Four arms of a quadcopter meet at its hub, and this part closes the clamp on top of them. Taking the hub's centre as datum and x to the nose, the arms are 11 mm wide and leave at 51° either side of the x axis, fore and aft. M3 screws come up from below at the centre and at (±15.25, ±15.25), and this part must hold their threads. The outer four run on upward to carry circuit boards. A second set of M3 board screws passes freely at (±10, ±10).

Posts 6 mm across stand at (25.5, ±12.9) and (-26, ±12.9). A 100 N knock on one motor pulls its arm's screw with about 550 N. Screws are undone often, for arm changes. Motor wires cross the upper edge. The frame is short of grams, and 2,000 of these are made yearly.

Threads cut in thin aluminium would wear with repeated arm changes, so the brace has five 4.2 mm holes for hardened press nuts. Each nut's 1.5 mm shank fits within the 2 mm sheet.

The shape follows the load: four lobes reach out over the arms, with curved bays between them that also pass the posts. Overall it is about 47 x 52 mm. Two triangular windows beside the centre take out metal between the lobes. Unlike a plate that only spans between posts, this one is clamped over most of its area, so it stays at full thickness.

I use 7075-T6 and estimate 200 MPa in the hard landing against a yield of about 500; that is still to be tested. The inner board holes are 3.1 mm. A 0.5 mm chamfer round the top edge protects the wires. Drilling, routing and chamfering all happen from above in one set-up, before tumbling and anodising.

CAD program (FreeCAD, mm):

```python
"""Brace."""

import math

import FreeCAD as App
import Part
from FreeCAD import Vector

PLATE_T = 2
STACK_PITCH = 30.5  # standard 30.5 x 30.5 M3 flight stack
MINI_PITCH = 20  # standard 20 x 20 flight stack
NUT_HOLE = 4.2
CLAMP_HOLE = 3.1  # close M3 clearance, for the inner board screws
LOBE_TIP = [(24.2, 20.4, 2), (17, 26.6, 2)]
SIDE_BAY = (0, 10.2, 20.5)
BRACE_QUARTER = [(8.8, 0, 17.5), *LOBE_TIP, SIDE_BAY]
BRACE_CHAMFER = 0.5
CENTRE_WINDOW = [(0, 8.8, 0.9), (8, 15.9, 0.9), (-8, 15.9, 0.9)]


def left_and_right(half):
    """The whole outline from its left half."""
    return half + [(x, -y, r) for x, y, r in reversed(half) if y]


def fore_and_aft(quarter):
    """The whole outline from its front left quarter."""
    return left_and_right(quarter + [(-x, y, r) for x, y, r in reversed(quarter) if x])


def pair(corners):
    """A window on the left, and its twin on the right."""
    return [corners, [(x, -y, r) for x, y, r in reversed(corners)]]


def square(pitch):
    """The holes of a board pattern, anticlockwise from the front left."""
    return [(i * pitch / 2, j * pitch / 2) for i, j in ((1, 1), (-1, 1), (-1, -1), (1, -1))]


def profile(corners):
    """A flat face with straight sides and rounded corners."""
    points = [Vector(x, y, 0) for x, y, r in corners]
    arcs = []
    for i, (x, y, r) in enumerate(corners):
        corner = points[i]
        back = (points[i - 1] - corner).normalize()
        ahead = (points(i + 1) if callable(points) else points[(i + 1) % len(points)]) - corner
        ahead.normalize()
        inward = (back + ahead).normalize()
        half_angle = back.getAngle(ahead) / 2
        setback = r / math.tan(half_angle)
        arcs.append((
            corner + back * setback,
            corner + inward * (r / math.sin(half_angle) - r),
            corner + ahead * setback,
        ))
    edges = []
    for i, (start, middle, end) in enumerate(arcs):
        edges.append(Part.LineSegment(arcs[i - 1][2], start).toShape())
        edges.append(Part.Arc(start, middle, end).toShape())
    return Part.Face(Part.Wire(edges))


STACK = square(STACK_PITCH)
MINI_STACK = square(MINI_PITCH)

brace = profile(fore_and_aft(BRACE_QUARTER)).extrude(Vector(0, 0, PLATE_T))
top_edges = [e for e in brace.Edges if e.CenterOfMass.z > PLATE_T - 0.01]
brace = brace.makeChamfer(BRACE_CHAMFER, top_edges)

cutters = [profile(window).extrude(Vector(0, 0, PLATE_T)) for window in pair(CENTRE_WINDOW)]
for x, y in [(0, 0), *STACK]:
    cutters.append(Part.makeCylinder(NUT_HOLE / 2, PLATE_T, Vector(x, y, 0)))
for x, y in MINI_STACK:
    cutters.append(Part.makeCylinder(CLAMP_HOLE / 2, PLATE_T, Vector(x, y, 0)))

result = brace.cut(cutters)
Part.show(result)
```
